A robotic mower's wheel gearmotor hangs inside a sealed plastic tub, and the wheel's bearing housing sits outside. This part joins the three. Datum: the motor axis.

- Gearbox: 42 mm face, 25 mm centring boss 2.5 mm high, four M4 threads on a 32 mm circle at 45 degrees.
- Tub and housing: four 4.2 mm screws on 56 × 42 mm pass through and clamp the part between 10 mm bosses.
- Two 4 mm dowels, 31.5 mm to each side of the axis, must sit tight in the part. They stand out on both faces and locate tub and housing.
- Ring gaskets, 45 mm inside and 53 mm outside, press on both faces.
- Torque 5.2 N m. The motor weighs 0.74 kg.
- Room: 80 × 62 mm. The rim is exposed to wet grass.
- 40,000 a year.

The gaskets need two flat, smooth faces, and the dowels need a tight hole that doesn't creep. That speaks for sheet steel, galvanised against the wet. At 40,000 a year a blanking die pays.

I take 2.5 mm. The torque puts 5,200 / 63 = 83 N on each dowel, or 83 / (4 × 2.5) = 8 MPa on its hole. The outline is 74 × 56 mm with 7 mm corners. The height leaves 1.5 mm beyond the gasket, and the width leaves 3.5 mm of steel outside each dowel.

The die cuts the outline, the 25.1 mm bore that centres the gearbox, and the four 4.6 mm clearance holes. The gearbox's 4.3 mm holes leave only 16 − 2.15 − 12.55 = 1.3 mm to the bore. That's half the sheet's thickness, and a punch would bulge it, so they're drilled in a jig located on the bore. The dowel holes are reamed there to 3.98 mm for a press fit.

The model, in build123d:

```python
"""Motor plate."""

import math
from build123d import *

def both(points):
    """The given places and their mirror images across x = 0."""
    return [(side * p[0], *p[1:]) for p in points for side in ((1, -1) if abs(p[0]) > 1e-6 else (1,))]


MOUNT_W = 74
MOUNT_H = 56
MOUNT_HOLES = (56, 42)
DOWEL_X = 31.5
DOWEL_D = 4
PLATE = 2.5
DRIVE_BOSS = 25
DRIVE_PCD = 32
BOTTOM = (Align.CENTER, Align.CENTER, Align.MIN)
CUT = Mode.SUBTRACT


def lean(height, degrees):
    return abs(height) * math.tan(math.radians(degrees))


def peg(d, root, tip, draft=1.0, mode=Mode.ADD):
    """A boss or hole at the current places: d across at the height root, narrowing toward the height tip."""
    with Locations(Location((0, 0, root), (0 if tip > root else 180, 0, 0))):
        if draft:
            Cone(d / 2, d / 2 - lean(tip - root, draft), abs(tip - root), align=BOTTOM, mode=mode)
        else:
            Cylinder(d / 2, abs(tip - root), align=BOTTOM, mode=mode)


def bore(d, z0, z1):
    peg(d, z0, z1, 0, CUT)


def mount_face(plane, hole):
    with BuildSketch(plane) as face:
        RectangleRounded(MOUNT_W, MOUNT_H, 7)
        Circle(hole / 2, mode=CUT)
        with GridLocations(*MOUNT_HOLES, 2, 2):
            Circle(2.3, mode=CUT)
    return face.sketch


def plate_blank():
    with BuildPart() as plate:
        extrude(mount_face(Plane.XY, DRIVE_BOSS + 0.1), PLATE)
    return plate.part


with BuildPart() as plate:
    add(plate_blank())
    with PolarLocations(DRIVE_PCD / 2, 4, 45):
        bore(4.3, 0, PLATE)
    with Locations(*both([(DOWEL_X, 0)])):
        bore(DOWEL_D - 0.02, 0, PLATE)

result = plate.part
```
